Two parallel shafts in a robot's wrist lie 93 mm apart and must turn the same way at the same speed. Each carries a hardened spur gear of module 1.5 with 24 teeth. One gear between them passes the drive on.

- Its axis lies midway, 46.5 mm from each shaft.
- The mates' teeth occupy heights 8 to 21 above the case's floor.
- It turns on a ball bearing 28 mm across and 8 wide, at heights 10 to 18, whose inner ring is fixed. The bearing also has to keep the gear at its height.
- Each mesh bears about 0.5 kN at peak, in both directions.
- Speed up to 1,900 rpm, in grease.
- 400 a year.

At 46.5 mm from a 24-tooth gear of module 1.5, the idler must have 2 × 46.5 ÷ 1.5 − 24 = 38 teeth. The count doesn't change the ratio; it only bridges the gap.

An idler's teeth are pushed on one flank by the driver and on the other by the driven gear, so they bend both ways in each turn. At 0.5 kN over 12 mm of face the stress is only about 75 MPa. Hardness is wanted for wear against hardened mates, hence 16MnCr5, turned, hobbed and case-hardened.

The gear is a plain disc 12 thick, at heights 8 to 20, within the mates' faces. Its bearing seat is ground to 27.99 mm for a light press. At the bottom the bore narrows to 24 for 2 mm, and that lip rests against the outer ring and sets the height. About 12.6 mm of rim remains between seat and tooth roots.

The model, in FreeCAD:

```python
"""Idler gear. z = 0 is its lower face, 8 mm above the case's floor."""

import math
import FreeCAD as App
import Part
from FreeCAD import Vector


def polar(r, angle):
    return Vector(r * math.cos(math.radians(angle)), r * math.sin(math.radians(angle)), 0)


PRESS = 0.01  # off a bearing's seat (N7)
LEAD = 0.5  # lead-in chamfers
MODULE = 1.5
COUNT = 38
WIDTH = 12
OUTSIDE = 60  # diameters
SHOULDER = 24
SEAT = 28 - PRESS
SEAT_START = 2


def turned():
    """The blank, with its bore; its end cones run on past the teeth's tips."""
    r, shoulder, seat = OUTSIDE / 2, SHOULDER / 2, SEAT / 2
    over = 1
    profile = [
        (r - LEAD, 0),
        (r + over, LEAD + over),
        (r + over, WIDTH - LEAD - over),
        (r - LEAD, WIDTH),
        (seat + LEAD, WIDTH),
        (seat, WIDTH - LEAD),
        (seat, SEAT_START),
        (shoulder + LEAD, SEAT_START),
        (shoulder, SEAT_START - LEAD),
        (shoulder, LEAD),
        (shoulder + LEAD, 0),
    ]
    points = [Vector(x, 0, z) for x, z in profile]
    face = Part.Face(Part.makePolygon(points + points[:1]))
    return face.revolve(Vector(0, 0, 0), Vector(0, 0, 1), 360)


def half_tooth(module, count, r, backlash):
    """Half the angle of a 20 degree involute tooth at radius r."""
    involute = lambda a: math.tan(a) - a
    pressure, pitch_r = math.radians(20), module * count / 2
    return math.degrees(
        (math.pi * module / 2 - backlash) / (2 * pitch_r)
        + involute(pressure)
        - involute(math.acos(min(pitch_r * math.cos(pressure) / r, 1)))
    )


def toothed(m, z):
    """The sketch of a spur gear; one tooth stands on +x."""
    backlash = 0.06 * m
    root, pitch, tip = m * (z / 2 - 1.25), m * z / 2, m * (z / 2 + 1)
    low = max(root + 0.3 * m, pitch * math.cos(math.radians(20)))
    flank = [(r, half_tooth(m, z, r, backlash)) for r in (low, pitch, tip)]
    half_floor = math.degrees(0.2 * m / root)
    edges = []
    for k in range(z):
        rising = [polar(r, 360 * k / z - a) for r, a in flank]
        falling = [polar(r, 360 * k / z + a) for r, a in flank]
        following = polar(low, 360 * (k + 1) / z - flank[0][1])
        floor = [polar(root, 360 * (k + 0.5) / z + side * half_floor) for side in (-1, 1)]
        edges += [
            Part.Arc(*rising).toShape(),
            Part.Arc(rising[2], polar(tip, 360 * k / z), falling[2]).toShape(),
            Part.Arc(*falling[::-1]).toShape(),
        ]
        edges += Part.makePolygon([falling[0], *floor, following]).Edges
    return Part.Face(Part.Wire(edges))


gear = toothed(MODULE, COUNT).extrude(Vector(0, 0, WIDTH))
gear = gear.common(turned())

result = gear
Part.show(result)
```
